This pin is used twice in each sealant gun, so we need 100,000 a year. It joins the two cheeks of a cast aluminium trigger, each about 4 mm thick and 10.9 mm apart, 19 mm over the outside.

In one place it is the trigger's pivot and turns in a 6.2 mm hole through a 10 mm thick frame. In the other it presses on a hardened steel plate 9.4 mm wide. The worst loads are 1,150 N at the pivot and 880 N at the plate, square to the pin. The cheek holes will be drilled to suit the pin. It must stay in for good, and the cheeks must not be drawn together, or the trigger will bind. It sees rain and site dirt.

A permanent pin made 100,000 times a year is a job for cold heading. C10C steel is soft enough for its tail to be rolled over at assembly. Blackening alone won't keep rust off in the rain, so the pin is zinc plated, about 8 µm thick; that takes under 0.02 mm of the play in the frame. It is plated before assembly. Where rolling the tail cracks the zinc, the zinc beside the crack still protects the steel.

The shank is 6 mm before plating, which leaves 0.18 mm of play in the frame. Sheared in two places, it sees 1,150 / (2 x 28.3) = 20 MPa. It steps down to 5 mm from 15.3 mm under the head, about 0.35 mm inside the far cheek. The rolled tail therefore clamps that cheek against the step and doesn't pull the fork together. Both shear planes also stay on the full 6 mm.

The head is 9 mm across and 2 mm high. The tail has a 3.5 mm hollow, so only a thin wall has to roll outward, to 7.6 mm. Because the pin stays soft, it will wear where it rubs on the hardened plate, and the zinc there goes first; a little grease there helps against both wear and rust.

CAD program (CadQuery, mm):

```python
"""Rivet, drawn as set in the trigger. It is headed with a straight tail, 5 mm across, that ends about 22.3 mm under the head and is hollow from 18 mm on. Sizes are before zinc plating, 0.008 mm thick."""

import cadquery as cq

ROLL_D, ROLL_H, HOLLOW_D = 7.6, 1.1, 3.5  # a rivet's rolled tail
RIVET_D = 6
RIVET_HEAD_D = 9
RIVET_HEAD_H = 2
HOLLOW_DEPTH = 1
TAIL_D, SHANK_L, STEP_L = 5, 15.3, 0.3  # the tail is rolled against a shoulder, so that the fork isn't squeezed
CHEEK_HALF = 9.5

grip = 2 * CHEEK_HALF
floor = grip - HOLLOW_DEPTH
top = grip + ROLL_H

# Half section of a rivet, head down
result = (
    cq.Workplane("XZ")
    .moveTo(0, -RIVET_HEAD_H)
    .lineTo(RIVET_HEAD_D / 2 - 1.2, -RIVET_HEAD_H)
    .tangentArcPoint((RIVET_HEAD_D / 2, -RIVET_HEAD_H + 1.2), relative=False)
    .lineTo(RIVET_HEAD_D / 2, 0)
    # stepped shank
    .lineTo(RIVET_D / 2, 0)
    .lineTo(RIVET_D / 2, SHANK_L)
    .lineTo(TAIL_D / 2, SHANK_L + STEP_L)
    .lineTo(TAIL_D / 2, grip)
    # rolled tail
    .lineTo(ROLL_D / 2, grip)
    .lineTo(ROLL_D / 2, top - 0.9)
    .tangentArcPoint((ROLL_D / 2 - 0.9, top), relative=False)
    .lineTo(HOLLOW_D / 2 + 1, top)
    .tangentArcPoint((HOLLOW_D / 2, top - 1), relative=False)
    # hollow
    .lineTo(HOLLOW_D / 2, floor)
    .lineTo(0, floor - 0.8)
    .close()
    .revolve(360, (0, 0, 0), (0, 1, 0))
)
```
